Behind a window in the outer wall of a crawler's track beam lies the grease valve that sets the chain's tension. The window needs a cover.

- The window is 130 x 110 mm with corners of radius 35 mm, in a flat wall 8 mm thick.
- The wall has four M6 threads, 126 mm apart along the beam and 106 mm apart in height, centred on the window.
- The cover must keep stones and mud off the valve. It need not be watertight.
- Rubble scrapes along the wall, so nothing may stand out more than 8 mm.
- One person takes the cover off on site with a hand tool, each time the chain is tightened.
- 400 a year.

A flat plate does this job. I make it 150 x 130 mm, which laps the window by 10 mm all round, and laser-cut it from 5 mm S355.

Screw heads that stand out would be scraped off or filled with stones, so the four M6 screws are countersunk. Their 13.5 mm countersinks go 3.5 mm deep, which leaves 1.5 mm of straight hole below; a 3 mm sheet couldn't take them. The holes are 6.6 mm and lie 12 mm in from the edges, over the wall's threads.

The corners have a radius of 5 mm. There is no gasket, since water does the valve no harm here. Holes and countersinks are drilled in a jig after cutting.

The model, in OpenSCAD:

```openscad
// Access plate.

$fn = 96;

ACCESS_W = 150;
ACCESS_H = 130;
ACCESS_T = 5;
ACCESS_CORNER = 5;
ACCESS_SCREW_INSET = 12;
CLEARANCE = 6.6; // M6

function rectangle(w, h) =
    [[-w / 2, -h / 2], [w / 2, -h / 2], [w / 2, h / 2], [-w / 2, h / 2]];

ACCESS_SCREWS = rectangle(ACCESS_W - 2 * ACCESS_SCREW_INSET, ACCESS_H - 2 * ACCESS_SCREW_INSET);
COUNTERSINK_D = 13.5; // for ISO 10642 M6

eps = 0.01;

module plate(outline, thickness, corner = 0) {
    linear_extrude(thickness)
        offset(r = corner) offset(delta = -corner)
            polygon(outline);
}

// 90 degree countersink with its rim at z = 0, and a through hole below
module countersink_hole(d, sink_d, depth) {
    rotate_extrude()
        polygon([
            [0, -depth - eps],
            [d / 2, -depth - eps],
            [d / 2, -(sink_d - d) / 2],
            [sink_d / 2 + eps, eps],
            [0, eps]
        ]);
}

difference() {
    plate(rectangle(ACCESS_W, ACCESS_H), ACCESS_T, ACCESS_CORNER);
    for (p = ACCESS_SCREWS)
        translate([p.x, p.y, ACCESS_T])
            countersink_hole(CLEARANCE, COUNTERSINK_D, ACCESS_T);
}
```
